This part joins a dispenser's sheet housing to the chassis that is lowered into it; 200 are needed a year. The housing is a 2 mm wall of 5052 aluminium, 467 x 571 mm inside with R41 corners, its lower edge 7.5 mm above the bench, and the chassis stands in it on a 10 mm base plate of 462 x 566 mm, whose underside is 9.5 mm up and whose front is cut away 330 mm wide, back to 42 mm behind the housing's front face. Four 30 mm rubber feet under the base, centred 150 mm either side at 82 mm from that face and 185 mm either side at 520 mm, must reach the bench, and two people may lift the whole machine, 40 kg at most or 392 N, by the housing's lower edge.

I made a flat ring that fills the housing's lower edge and lies under the rim of the base. It is 2 mm 5052, the housing's own alloy, so the two weld together and take one powder coat. Laser cutting needs no tool. A ring exactly as large as the housing's inside would have no play to go in, so its outline is 0.25 mm smaller all round, 466.5 x 570.5 mm with R40.75 corners; the weld bridges that gap.

When the machine is lifted, the base presses on the ring. Its edge is only 2.5 mm from the wall, so 392 N bends the sheet very little. Across the cut-out at the front the edge is 40 mm from the wall, but there the 66 mm of base left on either side, again 2.5 mm from the wall, takes the load.

The ring is 25.75 mm wide at the sides and rear. At the front it is 59.75 mm, because the base is cut away there and the screws can only reach it 52 mm back. The open middle lets the feet through, with 5 mm to spare at the front pair, and saves 415 x 485 x 2 mm of sheet, about 1.1 kg.

Ten holes of 5.2 mm take M4 screws from below. The 0.6 mm of play each way allows for distortion from welding.

The model, in build123d:

```python
"""Floor frame. Welded into the shell's lower edge; the base is screwed onto it"""

from build123d import *

WIDTH, DEPTH, CORNER, WALL, SHELL_Z = 471, 575, 43, 2, 7.5
FLOOR_SCREWS = [(x, y) for x in (-219, 219) for y in (130, 290, 500)] + [(x, y) for x in (-130, 130) for y in (52, 559)]
BAY_Y = 42
PLAY = 0.25  # all round, to put the ring into the housing; the weld bridges it

with BuildPart() as frame:
    with BuildSketch(Plane.XY.offset(SHELL_Z)):
        with Locations((0, DEPTH / 2)):
            RectangleRounded(WIDTH - 2 * (WALL + PLAY), DEPTH - 2 * (WALL + PLAY), CORNER - WALL - PLAY)
        with Locations((0, BAY_Y + 20)):
            RectangleRounded(WIDTH - 56, DEPTH - BAY_Y - 48, 20, align=(Align.CENTER, Align.MIN), mode=Mode.SUBTRACT)
        with Locations(FLOOR_SCREWS):
            Circle(2.6, mode=Mode.SUBTRACT)
    extrude(amount=WALL)

result = frame.part
```
